Each rotor of a heavy drone stands at the end of an arm, and this is the arm's long member. Positions are measured from its inner end, which butts on a wall in the hinge.

- Hinge: a clamp bored 49.8 mm, from 0 to 63 mm. At 40 mm, set screws enter from both sides, level with the axis. Their dogs are 3.5 mm in diameter and 1.25 mm long, and must not reach the cables.
- Rotor unit: clamps the outermost 100 mm, 50 mm ±0.1. Its axis is at 670 mm, 40 mm beyond the part's end.
- Inside run two 9 mm wires and a 6 mm cable.
- Load: 540 N upward at the rotor's axis.
- Rain, sun, knocks in transport. 800 a year, four per drone. Cost matters more than the last gram.

The rotor's position makes the part 630 mm long. A drawn 7075-T6 tube, sawn to length, costs far less than wrapped carbon and weighs about 0.4 kg.

At the hinge's mouth the moment is 540 N × 607 mm = 328 N m. The inner end is ground to 49.75 mm to fit its bore closely, and the grinding runs out softly between 64 and 68 mm. There the section is 2,460 mm³, so the stress is 133 MPa, a quarter of yield. The rotor end rises about 8 mm.

The wall is 1.5 mm, or 1.375 mm after grinding. The 1.25 mm dogs therefore end inside it, but by only 0.125 mm; a 1 mm wall would let them through to the cables. A drawn wall may be 10% thin, which leaves 1.225 mm after grinding, and standard M5 short dogs run up to 1.5 mm: such a dog would stand 0.275 mm proud inside. Every dog must therefore be ground to 1.1 mm at most before it is fitted. The dogs' 3.7 mm holes lie at the sides, where bending stress is least. Both ends are broken by 0.3 mm, inside and out, for the cables' sake.

Bare 7075 pits in rain, so the ground and drilled tube is anodised all over. A layer of 10 µm adds only 0.01 mm to its diameter, and both clamps still fit. Paint, which is thicker, goes only between them, from 68 to 530 mm.

The part in CadQuery (millimetres):

```python
"""Arm tube, along z from its inner end at z = 0. In flight x is upright, and the set screws' holes run level, along y."""

import cadquery as cq

EDGE_BREAK = 0.3  # on both ends, inside and out
SEAT_CUT, SEAT_PLAY, RUN_OUT = 0.2, 0.05, 4  # a blind seat is so much under its tube's size; the tube's end is ground to this play in it
ARM_D, ARM_WALL, ARM_L = 50, 1.5, 630  # the last 100 mm take a rotor unit for 50 mm tube
MOVING_L = 73
END_WALL = 10
LOCK_MOVING = 50
LOCK_HOLE = 3.7

# the inner end is ground for its seat; it runs out softly, past the seat's mouth
ground_r = (ARM_D - SEAT_CUT - SEAT_PLAY) / 2
mouth = MOVING_L - END_WALL

tube = (
    cq.Workplane("XZ")
    .polyline(
        [
            (ARM_D / 2 - ARM_WALL, 0),
            (ground_r, 0),
            (ground_r, mouth + 1),
            (ARM_D / 2, mouth + 1 + RUN_OUT),
            (ARM_D / 2, ARM_L),
            (ARM_D / 2 - ARM_WALL, ARM_L),
        ]
    )
    .close()
    .revolve(360, (0, 0), (0, 1))
    .faces("<Z or >Z")
    .edges()
    .chamfer(EDGE_BREAK)
)

lock_hole = (
    cq.Workplane("XZ", origin=(0, 0, LOCK_MOVING - END_WALL))
    .circle(LOCK_HOLE / 2)
    .extrude(ARM_D, both=True)
)

result = tube.cut(lock_hole)
```
